This is the underside of a floating pool-cleaner module; everything else is fixed to it. Datum: rim plane z=0, x from tail to nose, y from the centreline, in mm.

- Rim corners, under the upper shell: (-4.5,±35), (91.5,±172.5), (210,±118.5), (270,±105.5), (319,±42), (361,0).
- Window corners, each side: (99,99), (112.5,129.5), (221,87.5), (221,80).
- 7 mm bosses, screwed from below with ST3.5×13: at z=8, (80,±68), (258,±24); at z=-2, (69,±112), (272,±66); at z=-22, (43,±17), (109,±17), (142,±28), (228,0).
- 8 mm posts pass down at (348.5,0), (264,±96.5), (95,±159), with 33 mm rollers from z=-2.9 to -9.4.
- Through the bottom: a 40 mm swivel at (76,0), 10 mm lugs to radius 29 at 50°, 130°, 230°, 310°; a 24 mm valve sleeve at (152,0), its duct to radius 23 from 130° to 230°, jets to radius 30 at 160° and 200°.
- At the tail: a 41.6 mm nut, axis z=-2.

Jets blow aft below z=-32. The hose pulls 200 N. Chlorinated water, sun; the hull floods and must drain. 20,000 a year.

The base has to locate fifteen bosses at three heights, pass the water parts through its bottom, and drain. I mould it in UV-stabilised PP copolymer, which stands knocks and pool water at low cost. Walls are 2.5 mm.

Each boss lands on a hollow post that rises from the bottom. A 1.5 mm rim round the seat centres the boss, and an 8 mm well from below takes the screw's head. The seat is 2.5 mm thick, so 10.5 mm of the screw is left for the boss. The wells open downward and widen that way, so the cavity half forms them without slides.

The keel is 29 mm deep, which keeps it above the jets. Its openings follow the swivel with its lugs and the valve with its duct and two jets, so that both assemblies pass straight through. Ten slots of 20 by 4 mm drain the hull. Recesses of 39 mm give the 33 mm rollers 3 mm all round.

The part in CadQuery (millimetres):

```python
"""Base. The underside: wing tray and keel, with a well for each screw"""

import math
import cadquery as cq

WALL = 2.5
DRAFT = 1.0
RIM_ROUND = 3.5
SPINE_EASE = 1.2
KEEL, BILGE = 29, 26
BELLY = [(x, depth, half, BILGE, wing) for x, depth, half, wing in [
    (-15, KEEL, 62, 25.5), (15, KEEL, 65, 25.5), (45, KEEL, 67, 25.5), (75, KEEL, 68, 25.5), (105, KEEL, 67, 25.5), (135, KEEL, 64, 25), (165, KEEL, 60, 24),
    (195, KEEL, 56, 23), (225, KEEL, 50, 22), (250, KEEL, 42, 21.5), (275, 26, 32, 20.5), (300, 19, 26, 18), (322, 15, 24, 15), (344, 14, 24, 14), (366, 13, 24, 13)]]
BELLY_SLOPE = math.tan(math.radians(6.5))
HALF_SPAN = 185
OUTLINE = [(-4.5, 35, 5), (91.5, 172.5, 8), (210, 118.5, 40), (270, 105.5, 10), (319, 42, 60), (361, 0, 10)]
TAIL_LEAN = 6
UNDER_LEANS = [12, 30, 30, 27, 22, 22]
WINDOW = [(99, 99), (112.5, 129.5), (221, 87.5), (221, 80)]
WINDOW_UNDER_LEANS = [4, 8, 4, 3]
TAIL_OPENING_D = 44
ROLLERS = [(348.5, 0), (264, -96.5), (264, 96.5), (95, -159), (95, 159)]
AXLE_D = 8
RECESS_D = 39
CLEAR_D = 3.9
BOSS_D = 7
WELL_D, POST_WALL, PILOT_RIM_H, FIT = 8, 2, 1.5, 0.2
COVER_SCREWS, COVER_SEAT_Z = [(80, -68), (80, 68), (258, -24), (258, 24)], 8
FRAME_SCREWS, FRAME_SEAT_Z = [(x, side * y) for x, y in [(69, 112), (272, 66)] for side in (-1, 1)], -2
DRAINS, DRAIN_LENGTH, DRAIN_WIDTH = [(x, y) for x in (19, 200) for y in (-20, -10, 0, 10, 20)], 20, 4
GATE_PAD, GATE_PAD_D, GATE_PAD_Z = (176, 0), 10, -KEEL - 0.6
GATE_POCKET, GATE_POCKET_D, GATE_POCKET_H = (330, 0), 10, 0.7  # in the base, under the cover's gate, so that the nose seats flush
INLET_Z = -2
SWIVEL_X = 76
CAP_SCREW_R, CAP_SCREW_ANGLES = 24, (50, 130, 230, 310)
LEG_Z = -20
MANIFOLD_LEGS = [(SWIVEL_X + x, y) for x in (-33, 33) for y in (-17, 17)]
CAP_D = 40
JET_X = 152
FORWARD_ANGLES = (160, 200)
FORWARD_SEAT_R = 22
HOUSING_LEGS = [(-10, -28), (-10, 28), (76, 0)]
LUG_D = 10
THRUST_D = 24


def taper(length, angle=DRAFT):
    return abs(length) * math.tan(math.radians(angle))


def cone(d, z0, z1, at=(0, 0), angle=DRAFT):
    """An upright round that is d across at z0 and narrows toward z1; a negative angle widens it."""
    (low, r_low), (high, r_high) = sorted([(z0, d / 2), (z1, d / 2 - taper(z1 - z0, angle))])
    foot = cq.Vector(*at, low)
    if not angle:
        return cq.Solid.makeCylinder(d / 2, high - low, foot)
    return cq.Solid.makeCone(r_low, r_high, high - low, foot)


def together(solids):
    """Separate solids on one workplane."""
    return cq.Workplane(obj=cq.Compound.makeCompound(solids))


def moved_in(points, distances):
    """The corners of a clockwise polygon whose sides have each moved inward by their distance."""
    normals = [cq.Vector(b[1] - a[1], a[0] - b[0]).normalized() for a, b in zip(points, points[1:] + points[:1])]
    corners = []
    for k, point in enumerate(points):
        m, n, p, q = normals[k - 1], normals[k], distances[k - 1], distances[k]
        turn = m.x * n.y - m.y * n.x
        corners.append(cq.Vector(point[0] + (p * n.y - q * m.y) / turn, point[1] + (q * m.x - p * n.x) / turn))
    return corners


def both_sides(half, closing_lean):
    """A whole outline from its left half."""
    leans = [row[3] for row in half]
    right = [(x, -y, radius, lean) for (x, y, radius, _), lean in zip(half, [closing_lean] + leans) if y]
    left = half if half[-1][1] else half[:-1] + [(*half[-1][:3], leans[-2])]
    return left + right[::-1]


def leaning(outline, z0, z1, inset=0.0):
    """A prism on an outline, whose walls lean in as they leave z = 0 downward; inset moves all walls inward."""
    points, leans = [row[:2] for row in outline], [math.radians(row[3]) for row in outline]
    low, high = (
        [corner + cq.Vector(0, 0, z) for corner in moved_in(points, [inset / math.cos(a) - z * math.tan(a) for a in leans])]
        for z in (z0, z1)
    )
    walls = [[low[k - 1], low[k], high[k], high[k - 1]] for k in range(len(low))]
    faces = [cq.Face.makeFromWires(cq.Wire.makePolygon(corners, close=True)) for corners in [low, high, *walls]]
    prism = cq.Solid.makeSolid(cq.Shell.makeShell(faces))
    for k, row in enumerate(outline):
        if row[2]:
            convex = (low[k] - low[k - 1]).cross(low[(k + 1) % len(low)] - low[k]).z < 0
            middle = (low[k] + high[k]) * 0.5
            edge = min(prism.Edges(), key=lambda e: (e.Center() - middle).Length)
            prism = prism.fillet(max(row[2] + (-inset if convex else inset), 0.6), [edge])
    return prism


def section_depth(row, y):
    """Depth of a belly section: the keel in the middle, a cove, then the sloping wing."""
    _, keel, half, cove, wing = row
    past = abs(y) - half
    past = max(past, 0) if abs(past) > SPINE_EASE else (past + SPINE_EASE) ** 2 / (4 * SPINE_EASE)
    share = max(1 - past / cove, 0) ** 2
    return share * keel + (1 - share) * (wing - BELLY_SLOPE * abs(y))


def belly(inset=0.0):
    """All that lies between the face lofted through the belly sections and a plane beyond the rim; inset moves that face inward."""
    usual = sum(row[2] for row in BELLY) / len(BELLY)
    steps = [usual / 3, usual * 2 / 3] + [usual + step for step in (-4, -1.5, 0, 1.5, 4, 9, 15, 22, 30, 40, 60)] + [HALF_SPAN]
    steps = [-step for step in steps[::-1]] + [0] + steps
    sections = []
    for k, row in enumerate(BELLY):
        x, before, after, points = row[0], BELLY[max(k - 1, 0)], BELLY[min(k + 1, len(BELLY) - 1)], []
        for step in steps:
            y = step + (row[2] - usual) * math.copysign(1, step) * (1 - max(1 - abs(step) / (1.3 * usual), 0) ** 2)
            across = (section_depth(row, y + 1) - section_depth(row, y - 1)) / 2
            along = (section_depth(after, y) - section_depth(before, y)) / (after[0] - before[0])
            points.append(cq.Vector(x, y, inset * math.hypot(1, across, along) - section_depth(row, y)))
        back = [points[-1], cq.Vector(x, points[-1].y, 40), cq.Vector(x, points[0].y, 40), points[0]]
        lines = [cq.Edge.makeLine(a, b) for a, b in zip(back, back[1:])]
        sections.append(cq.Wire.assembleEdges([cq.Edge.makeSpline(points, parameters=steps), *lines]))
    return cq.Solid.makeLoft(sections)


def under_window(inset=0.0):
    """The left window's way through the base."""
    return leaning([(*corner, 2, -lean) for corner, lean in zip(WINDOW, WINDOW_UNDER_LEANS)], -20, 1.5, -inset)


def base_body(inset=0.0):
    """The base as a solid; with an inset, the room inside it."""
    outline = both_sides([(*row, lean) for row, lean in zip(OUTLINE, UNDER_LEANS)], TAIL_LEAN)
    window = under_window(inset)
    body = (
        cq.Workplane(obj=leaning(outline, -KEEL - 2, 1 if inset else 0, inset))
        .intersect(belly(inset))
        .cut(together([window, window.mirror("XZ")]))
    )
    if not inset:
        main_face = max(body.faces("%BSPLINE").vals(), key=lambda face: face.Area())
        body = body.newObject(main_face.Edges()).fillet(RIM_ROUND)
    return body.cut(together([cone(RECESS_D + 2 * inset, 2 if inset else -WALL, -KEEL, at, -3) for at in ROLLERS]))


def tail_opening():
    """The gap round the hose nut: a U in the base."""
    r = TAIL_OPENING_D / 2
    plane = cq.Workplane("YZ", origin=(OUTLINE[0][0] - 3, 0, 0))
    flare = [(-r + 0.3, INLET_Z - 3), (r - 0.3, INLET_Z - 3), (r + 0.4, 0), (-r - 0.4, 0)]
    return plane.moveTo(0, INLET_Z).circle(r).extrude(12).union(plane.polyline(flare).close().extrude(12))


def base_seats():
    """Where the base carries a screw, and the height of the face that it is drawn against."""
    legs = MANIFOLD_LEGS + [(JET_X + x, y) for x, y in HOUSING_LEGS]
    return [(at, COVER_SEAT_Z) for at in COVER_SCREWS] + [(at, FRAME_SEAT_Z) for at in FRAME_SCREWS] + [(at, INLET_Z + LEG_Z) for at in legs]


def star(x, z, d, angles, start, end, width):
    """A round at (x, 0) with a slot at each angle, from one radius to another; its top is at z."""
    plane = cq.Workplane("XY", origin=(x, 0, z))
    body = plane.circle(d / 2).extrude(-1)
    for angle in angles:
        slot = plane.transformed(rotate=(0, 0, angle)).center((start + end) / 2, 0)
        body = body.union(slot.slot2D(end - start + width, width).extrude(-1))
    return body


def keel_holes():
    """The openings in the keel, which narrow downward."""
    z, depth = -KEEL + WALL + 0.5, WALL + 1
    # The swivel comes out downward, lugs and all, and the valve upward with its duct and jets
    swivel = star(SWIVEL_X, z, CAP_D + 4, CAP_SCREW_ANGLES, CAP_SCREW_R * 0.7, CAP_SCREW_R, LUG_D + 3)
    jets = star(JET_X, z, THRUST_D + 4, FORWARD_ANGLES, 0, FORWARD_SEAT_R - 1, THRUST_D)
    drains = cq.Workplane("XY", origin=(0, 0, z)).pushPoints(DRAINS).slot2D(DRAIN_LENGTH, DRAIN_WIDTH).extrude(-1)
    holes = []
    for shape in (swivel, jets, drains):
        for face in shape.faces(">Z").vals():
            top = face.outerWire()
            bottom = top.offset2D(-taper(depth, 3), "intersection")[0].moved(cq.Location(cq.Vector(0, 0, -depth)))
            holes.append(cq.Solid.makeLoft([top, bottom]))
    return holes


def base_holes():
    """All that passes right through the base."""
    holes = [cone(CLEAR_D, z - WALL, z, at, 0) for at, z in base_seats()]
    holes += [cone(AXLE_D + 2 * FIT, -WALL, 0, at, 0) for at in ROLLERS]
    return together(holes + keel_holes())


posts = (
    together([cone(WELL_D + 2 * POST_WALL, z + PILOT_RIM_H, -KEEL, at, -DRAFT) for at, z in base_seats()])
    .cut(together([cone(BOSS_D + 2 * FIT, z, z + PILOT_RIM_H, at, -12) for at, z in base_seats()]))
    .intersect(belly(WALL / 2))
)
base = (
    base_body()
    .cut(base_body(WALL))
    .union(posts)
    .union(cone(GATE_PAD_D, -KEEL + WALL / 2, GATE_PAD_Z, GATE_PAD, 20))
    .cut(together([cone(WELL_D, z - WALL, -KEEL - 1, at, -DRAFT) for at, z in base_seats()]))
    .cut(cone(GATE_POCKET_D, 0, -GATE_POCKET_H, GATE_POCKET, 20))
    .cut(base_holes())
    .cut(tail_opening())
)

result = base
```
